A robot's base motor turns a hollow reducer shaft through this gear, at up to 930 rpm and 46 N m, in grease. Heights count from the shaft's top face: the face is 90 mm across, with a 60 mm spigot 6 mm high and six M5 threads on a 76 mm circle; a fixed 48 mm tube passes up the middle; and a 6812 bearing (60 × 78 × 10 mm) that steadies the gear begins at 21 mm, level with the chamber's ceiling. The driving pinion has module 2, 20 teeth and its axis 100 mm away, with teeth from -2 to 16 mm, and the chamber is 172 mm across; we need 300 gears a year.

A centre distance of 100 mm at module 2 leaves 80 teeth beside the pinion's 20. The tooth force is 46 / 0.08 = 580 N. On a 14 mm face the contact stress is about 2.5 × 190 × √(580 / (14 × 40) × 1.25) = 540 MPa, too much for soft steel over years of two shifts. So the gear is 16MnCr5: turned, drilled, hobbed and case-hardened, then ground at the pilot and the bearing seat.

The 14 mm face lies inside the pinion's 18 mm. With 5 mm screw heads on top, 2 mm remains to the ceiling. A 60 mm recess, 7 mm deep, centres the gear on the spigot. The 52 mm bore clears the tube by 2 mm all round.

A 65 mm hub rises to 21 mm and forms the shoulder for the bearing, whose seat is 0.02 mm oversize for a press fit. A 1 mm radius at the hub's foot guards against quench cracks and still clears the screw heads.

The part in FreeCAD (millimetres):

```python
"""J1 centre gear."""

import math
import FreeCAD as App
import Part
from FreeCAD import Vector

Z = Vector(0, 0, 1)
CLEARANCE = {5: 5.5}  # ISO 273, medium
LEAD_IN = 0.5
PRESS = 0.02


def polar(r, angle):
    return Vector(r * math.cos(math.radians(angle)), r * math.sin(math.radians(angle)), 0)


def ring(d, count, start=0):
    return [polar(d / 2, start + 360 * k / count) for k in range(count)]


J1_BORE = 52
CEILING_Z = 266
GEAR_MODULE = 2
WHEEL_TEETH = 80
GEAR_Z = 245
GEAR_W = 14
J1_HUB = (90, 60, 76)  # the input shaft's flange, pilot and screw circle
J1_BEARING = (60, 78, 10)


def turned(profile):
    """Revolves (radius, z) points about Z."""
    points = [Vector(r, 0, z) for r, z in profile]
    return Part.Face(Part.makePolygon(points + points[:1])).revolve(Vector(), Z, 360)


BACKLASH = 0.1


def gear_outline(module, teeth, backlash=BACKLASH):
    """Involute teeth, 20 degrees; a tooth stands on +x."""
    pitch, alpha = module * teeth / 2, math.radians(20)
    base, tip, root = pitch * math.cos(alpha), pitch + module, pitch - 1.25 * module

    def involute(r):
        a = math.acos(base / r)
        return math.tan(a) - a

    def half(r):
        return math.degrees((math.pi * module - backlash * 2) / 4 / pitch + involute(pitch) - involute(r))

    radii, edges = [root, (root + tip) / 2, tip], []
    for k in range(teeth):
        at = 360 * k / teeth
        rising = [polar(r, at - half(r)) for r in radii]
        falling = [polar(r, at + half(r)) for r in radii[::-1]]
        following = polar(root, at + 360 / teeth - half(root))
        edges += [
            Part.Arc(*rising).toShape(),
            Part.LineSegment(rising[-1], falling[0]).toShape(),
            Part.Arc(*falling).toShape(),
            Part.LineSegment(falling[-1], following).toShape(),
        ]
    return Part.Face(Part.Wire(edges))


WHEEL_PILOT, WHEEL_SEAT = 7, (CEILING_Z - GEAR_Z, CEILING_Z - GEAR_Z + J1_BEARING[2])
TIP = GEAR_MODULE * (WHEEL_TEETH + 2) / 2
HUB, SEAT = 65 / 2, (J1_BEARING[0] + PRESS) / 2
PILOT, BORE = J1_HUB[1] / 2, J1_BORE / 2
OVER = 1  # the blank's rim stands this far above the teeth, its chamfers run on

# the inside corner at the foot of the hub is filled, against cracks in the quench
EASED = [(HUB + 1 - math.sin(a), GEAR_W + 1 - math.cos(a)) for a in (0, math.pi / 4, math.pi / 2)]
WHEEL_PROFILE = [
    (TIP - LEAD_IN, 0),
    (TIP + OVER, LEAD_IN + OVER),
    (TIP + OVER, GEAR_W - LEAD_IN - OVER),
    (TIP - LEAD_IN, GEAR_W),
    *EASED,
    (HUB, WHEEL_SEAT[0] - LEAD_IN),
    (HUB - LEAD_IN, WHEEL_SEAT[0]),
    (SEAT, WHEEL_SEAT[0]),
    (SEAT, WHEEL_SEAT[1] - LEAD_IN),
    (SEAT - LEAD_IN, WHEEL_SEAT[1]),
    (BORE + LEAD_IN, WHEEL_SEAT[1]),
    (BORE, WHEEL_SEAT[1] - LEAD_IN),
    (BORE, WHEEL_PILOT + LEAD_IN),
    (BORE + LEAD_IN, WHEEL_PILOT),
    (PILOT, WHEEL_PILOT),
    (PILOT, LEAD_IN),
    (PILOT + LEAD_IN, 0),
]

wheel = turned(WHEEL_PROFILE)
wheel.rotate(Vector(), Z, 180 / WHEEL_TEETH)  # the seam falls in a gap between teeth

# the gaps of the spur gear
disc = Part.Face(Part.Wire(Part.makeCircle(GEAR_MODULE * (WHEEL_TEETH + 4) / 2)))
gaps = disc.cut(gear_outline(GEAR_MODULE, WHEEL_TEETH)).extrude(Vector(0, 0, GEAR_W + 2))
gaps.translate(Vector(0, 0, -1))
wheel = wheel.cut(gaps)

# the screw holes
holes = [Part.makeCylinder(CLEARANCE[5] / 2, GEAR_W + 2, p - Z) for p in ring(J1_HUB[2], 6)]
wheel = wheel.cut(Part.makeCompound(holes))

result = wheel
Part.show(result)
```
